This part runs along the left flank of a folding spraying drone and joins two arm hinges and two legs to four cross beams. With x to the right as seen from the front, y aft and z up from the floor, the hinge feet (68 mm high) bear at x −197, in line with their pivots at y −228, z 536, facing 4.7° down, and at y 228, z 609, facing 4.7° up; from there each reaches 30 mm toward the part's middle and 85 mm toward its end, with two M6 screws 52 mm apart in height at the pivot and two 26 mm apart about y −305, z 543 or y 305, z 602; the cross beams, 22 × 40 mm with two M6 threads 28 mm apart, end at x −185 at y/z −327/510, −176/548, 21/548 and 229/548; leg sockets bolt up against z 485 at y −336 and 300, each with two M5 screws 68 mm apart at x −175; a clip for the folded arms takes four M4 screws through the outer face at y −37 and −3, z 538 and 559; the nose hood's M4 screw comes down onto z 574 at x −170, y −281; ahead of y −340 the nose cover reaches down to z 538; and the tank reaches x −151 beside the part, but x −198 above z 613 from y −200 to 45. Each arm brings 280 N of lift with 145 N m about y and 126 N m about x, cables up to 15 mm thick must run along the part and out to the arms, fertiliser and hosing reach it daily, and 20,000 are needed a year.

The two hinge feet differ by 73 mm in height and tilt opposite ways. An extruded channel would need milled pads and a welded step, so at 20,000 a year I die-cast the beam in A380.

It is a channel 745 mm long and 37 mm deep, open inward so that cables can be laid in, with 1.5° of draft. Its top steps from z 574 to 648 to back the rear foot. Windows let the cables out to the arms.

Metal goes where the load enters. Plain walls are 3 mm, those near arms and legs 6 mm, under the cross beams 7 mm and under the hinge feet 7.5 mm. A foot's lower screw stands 60 mm below its upper edge, so 145 N m pulls it with about 2.4 kN; raised bosses back these screws. Ribs 5.6 mm thick beside three of the cross beams lead the moment into them. Most screw holes are drilled in a jig, and paint keeps fertiliser off the metal.

The part in CadQuery (millimetres):

```python
"""Side beam left."""

from math import copysign, cos, radians, sin, tan
import cadquery as cq

ROTOR_X, ROTOR_Y = 714, 679                 # 1970 across the diagonal
ARM_Z = {-1: 535, 1: 610}                   # front, rear
ARM_SWEEP, ARM_LENGTH = 42, 660             # from the x axis; hinge to rotor
HINGE_ROLL = 7
PIVOT_Y = 12
FORK_BACK = -35
FORK_BOLTS, FORK_SCREWS = [(-77, -13), (-77, 13)], [(2, -26), (2, 26)]      # y and z on a hinge's foot; the screws stand nearest the pivot and take the flight load
FORK_WINDOW = (-41, -3, -17, 17)            # cable way
BEAM_IN, BEAM_OUT, BEAM_DRAFT = 155, 192, 1.5
BEAM_WALL, BEAM_STOUT, FORK_PAD, CROSS_PAD = 3, 6, 7.5, 7                   # walls: plain, near arms and legs, under a fork, under a cross beam
FORK_RIM, FORK_BOSS, FORK_BOSS_D = 3.5, 4, 13                               # a fork's pad overlaps the wall all round; bosses under its screws' heads
BEAM_LOW, BEAM_TOP = 485, 574
BEAM = [(-400, BEAM_LOW, 8), (345, BEAM_LOW, 10), (345, 560, 20), (322, 648, 12), (180, 648, 20), (115, BEAM_TOP, 20),
        (-320, BEAM_TOP, 8), (-339, 535, 3), (-400, 527, 10)]                # side view
CROSS_W = 22
CROSS_H = 40
CROSS_PORT = 14
CROSS = {"nose": (-327, 510), "tank": (-176, 548), "middle": (21, 548), "rear": (229, 548)}     # y, z
CROSS_HALF, WEB = BEAM_OUT - CROSS_PAD, BEAM_OUT - BEAM_WALL
BEAM_ENDS, RIB_T = [(-345, -158), (190, 328)], 5.6
RIBS = {-341.2: [(485, 37), (540, 37)], -312.8: [(485, 37), (503, 37), (523, 6)], -190.2: [(485, 22), (515, 37), (574, 37)], -161.8: [(508, 6), (530, 26), (574, 37)],
        214.8: [(485, 12), (530, 37), (590, 37), (648, 14)], 243.2: [(495, 6), (532, 30), (566, 30), (587, 6)], 281: [(485, 37), (530, 6)], 319: [(485, 37), (530, 6)]}
TIES = {"power front": (-115, 498), "power tank": (-56, 498), "power middle": (90, 498), "power rear": (150, 498),
        "front": (-115, 519), "tank": (-56, 519), "middle": (90, 519), "tail": (285, 545), "hose": (130, 548), "arm": (165, 590)}     # tie bridges: y, z
CLIP_Y = -20
CLIP_SCREWS = [(y, z) for y in (-17, 17) for z in (538, 559)]
SPLAY = 6.4
SKID_X, SKID_Z, SKID_Y, LEG_SPAN = 230, 14, -18, 318    # span: from the middle to a leg's top
SOCKET_SCREW = 34
HOOD_EAR = (170, -281)
BOTH = (1, -1)


def rod(a, b, d, d_end=None):
    """A cylinder or cone from a to b."""
    a, b = cq.Vector(a), cq.Vector(b)
    way = b - a
    if d_end and d_end != d:
        return cq.Workplane(obj=cq.Solid.makeCone(d / 2, d_end / 2, way.Length, a, way))
    return cq.Workplane(obj=cq.Solid.makeCylinder(d / 2, way.Length, a, way))


def peg(y, z, x0, x1, d, draft=0):
    """A boss or core pin along x, d across at x0, which narrows toward x1 by its draft."""
    return rod((x0, y, z), (x1, y, z), d, d - 2 * abs(x1 - x0) * tan(radians(draft)))


def oblong(x0, x1, y0, y1, r=0):
    return [(x0, y0, r), (x1, y0, r), (x1, y1, r), (x0, y1, r)]


def sketch(corners, x, inset=0):
    """A closed outline at x through corners (y, z) or (y, z, radius), moved inward by inset."""
    points = [cq.Vector(c[0], c[1], 0) for c in corners]
    hand = copysign(1, sum(a.cross(b).z for a, b in zip(points, points[1:] + points[:1])))
    marks = []
    for k, (p, c) in enumerate(zip(points, corners)):
        back, on = (points[k - 1] - p).normalized(), (points[(k + 1) % len(points)] - p).normalized()
        half, middle, convex = back.getAngle(on) / 2, (back + on).normalized(), copysign(1, on.cross(back).z * hand)
        p = p + middle * (convex * inset / sin(half))
        r = max(c[2] - convex * inset, 0.3) if c[2:] and c[2] else 0
        marks.append([p + back * (r / tan(half)), p + middle * (r / sin(half) - r), p + on * (r / tan(half))] if r else [p])
    outline = cq.Workplane("YZ", origin=(x, 0, 0)).moveTo(marks[0][0].x, marks[0][0].y)
    for mark, following in zip(marks, marks[1:] + marks[:1]):
        if mark[1:]:
            outline = outline.threePointArc(mark[1], mark[2])
        if (mark[-1] - following[0]).Length > 1e-4:
            outline = outline.lineTo(following[0].x, following[0].y)
    return outline.wire().val()


def pad(corners, x0, x1, draft=0, inset=0):
    """An outline extruded from x0 to x1; it narrows toward x1 by its draft."""
    ends = [sketch(corners, x0, inset), sketch(corners, x1, inset + abs(x1 - x0) * tan(radians(draft)))]
    return cq.Workplane(obj=cq.Solid.makeLoft(ends, True))


def bore(at, along, d, depth):
    """A hole as a body; it starts 1 above the surface."""
    at = cq.Vector(at)
    return rod(at - along, at + along * depth, d)


def tub(corners, x0, x1, r, draft=1.5, wall=0):
    """A drafted body from its rim at x0 to its crown at x1, whose edge is rounded; with wall, the room inside it."""
    return pad(corners, x0, x1 - wall, draft, wall).faces(">X").edges().fillet(max(r - wall, 0.6))


def spot(place, *point):
    return cq.Vector((place * cq.Location(point)).toTuple()[0])


def heading(place, *way):
    return (spot(place, *way) - spot(place, 0, 0, 0)).normalized()


X, Z = cq.Vector(1, 0, 0), cq.Vector(0, 0, 1)


def arm_line(sy):
    along = (cos(radians(ARM_SWEEP)), sy * sin(radians(ARM_SWEEP)), 0)
    return cq.Location(cq.Plane((ROTOR_X, sy * ROTOR_Y, ARM_Z[sy]), along, (0, 0, 1)))


def root_at(sy):
    """At an arm's hinge, x along the arm. The hinges, whose feet are called forks here, are the same at all corners: at two of them they lie upside down."""
    return arm_line(sy) * cq.Location((-ARM_LENGTH, 0, 0), (1, 0, 0), 90 + 90 * sy - HINGE_ROLL)


def fork_at(sy):
    return root_at(sy) * cq.Location((0, PIVOT_Y, 0), (0, 0, 1), ARM_SWEEP)


def fork_outline(fork, corners):
    """Corners (y, z, radius) on a fork's foot, seen from the side."""
    return [(*spot(fork, FORK_BACK, y, z).toTuple()[1:], r) for y, z, r in corners]


def beyond(fork, x):
    """All that lies outside of x at a fork."""
    return cq.Workplane(obj=cq.Solid.makeBox(50 - x, 400, 198, cq.Vector(x, -200, -99)).moved(fork))


UNDER_BEAM = cq.Plane((BEAM_IN, 0, BEAM_LOW), (0, 1, 0), (-sin(radians(BEAM_DRAFT)), 0, cos(radians(BEAM_DRAFT))))


def leg_top(sy):
    return cq.Vector(SKID_X - (BEAM_LOW - SKID_Z) * tan(radians(SPLAY)), SKID_Y + sy * LEG_SPAN, BEAM_LOW)


def socket_screws(sy):
    """Up through a right leg socket's flange and the side beam's lower rim."""
    top = leg_top(sy)
    return [bore(UNDER_BEAM.toWorldCoords((top.y + y, BEAM_IN - top.x + 2, 0)), UNDER_BEAM.zDir, 5.5, 8) for y in (-SOCKET_SCREW, SOCKET_SCREW)]


def side_beam_bores():
    bores = [bore(spot(fork_at(sy), FORK_BACK, y, z), heading(fork_at(sy), -1, 0, 0), 6.6, FORK_PAD + boss + 2.5)
             for sy in BOTH for places, boss in ((FORK_BOLTS, 0), (FORK_SCREWS, FORK_BOSS)) for y, z in places]
    return bores + CROSS_SCREWS + socket_screws(1) + socket_screws(-1) + [bore((*HOOD_EAR, BEAM_TOP), Z * -1, 4, 8)]


CROSS_SCREWS = [bore((BEAM_OUT, y, z + s * CROSS_PORT), X * -1, 6.6, CROSS_PAD + 2) for y, z in CROSS.values() for s in BOTH]
CLIP_BORES = [bore((BEAM_OUT, CLIP_Y + y, z), X * -1, 4.5, 4) for y, z in CLIP_SCREWS]


def side_beam_windows():
    windows = [pad(fork_outline(fork_at(sy), oblong(*FORK_WINDOW, 10)), 180, 205, 3, -1.5) for sy in BOTH]
    slots = [pad(oblong(y - 3, y + 3, z + dz - 1.5, z + dz + 1.5, 1), CROSS_HALF, BEAM_OUT + 2, 2) for y, z in TIES.values() for dz in (-5, 5)]
    bosses = [spot(fork_at(sy), FORK_BACK - (FORK_PAD + FORK_BOSS) / 2, y, z) for sy in BOTH for y, z in FORK_SCREWS]
    cores = [peg(at.y, at.z, at.x - 8, at.x + 8, 5, 1.5) for at in bosses]       # drilled out afterwards
    return windows + slots + cores + CLIP_BORES


def make_side_beam_right():
    """A ribbed channel, open inward, that carries the cables; the forks sit on two tilted pads."""
    seat = [(-89, -25, 9), (-34, -25, 9), (-20, -33, 9), (31, -33, 9), (31, 33, 9), (-20, 33, 9), (-34, 25, 9), (-89, 25, 9)]
    beam = tub(BEAM, BEAM_IN, BEAM_OUT, 4, BEAM_DRAFT)
    room = tub(BEAM, BEAM_IN, BEAM_OUT, 4, BEAM_DRAFT, BEAM_WALL)
    for ends in BEAM_ENDS:
        room = room.cut(pad(oblong(*ends, 480, 650), WEB, BEAM_OUT - BEAM_STOUT, 30))
    for y, z in CROSS.values():
        room = room.cut(pad(oblong(y - 13, y + 13, z - 21, z + 21), WEB, CROSS_HALF, 3))
    for sy in BOTH:
        fork, leg = fork_at(sy), leg_top(sy).y
        outline = fork_outline(fork, seat)
        beam = beam.union(pad(outline, BEAM_OUT - 2, 210, 3).cut(beyond(fork, FORK_BACK - 0.02)))
        room = room.union(pad(outline, BEAM_OUT - 8, 210, 3, FORK_RIM).cut(beyond(fork, FORK_BACK - FORK_PAD)))
        under_heads = beyond(fork, FORK_BACK - FORK_PAD - FORK_BOSS)
        for head in [spot(fork, FORK_BACK - FORK_PAD - FORK_BOSS, y, z) for y, z in FORK_SCREWS]:
            room = room.union(peg(head.y, head.z, head.x - 4, head.x + 1, FORK_BOSS_D - 1.6, 3).cut(under_heads))
            room = room.cut(peg(head.y, head.z, head.x - 1, BEAM_OUT + 2, FORK_BOSS_D, -3).intersect(under_heads))
        flange = cq.Workplane(UNDER_BEAM).moveTo(leg, -17.5).box(100, 45, BEAM_STOUT, centered=(True, True, False))
        room = room.cut(flange.intersect(pad(oblong(leg - 43, leg + 43, 480, 500), 196, BEAM_IN - 1, 1.5)))
    y, z = CROSS["nose"]
    room = room.union(pad(oblong(y - CROSS_W / 2 - 1, y + CROSS_W / 2 + 1, z - CROSS_H / 2 - 0.3, z), CROSS_HALF, BEAM_IN - 1, -BEAM_DRAFT))
    for y, depths in RIBS.items():
        profile = [(200, depths[0][0]), *((BEAM_OUT - depth, z) for z, depth in depths), (200, depths[-1][0] + 1)]
        rib = cq.Workplane("XZ").polyline(profile).close().extrude(400, both=True)
        room = room.cut(rib.intersect(pad(oblong(y - RIB_T / 2, y + RIB_T / 2, 480, 650), 196, BEAM_IN - 1, 1)))
    room = room.cut(pad(oblong(HOOD_EAR[1] - 6, HOOD_EAR[1] + 6, BEAM_TOP - 7, BEAM_TOP), WEB + 1, BEAM_IN - 1, 1))
    beam = beam.cut(room)
    for hole in side_beam_windows() + side_beam_bores():
        beam = beam.cut(hole)
    return beam


result = make_side_beam_right().mirror("YZ")
```
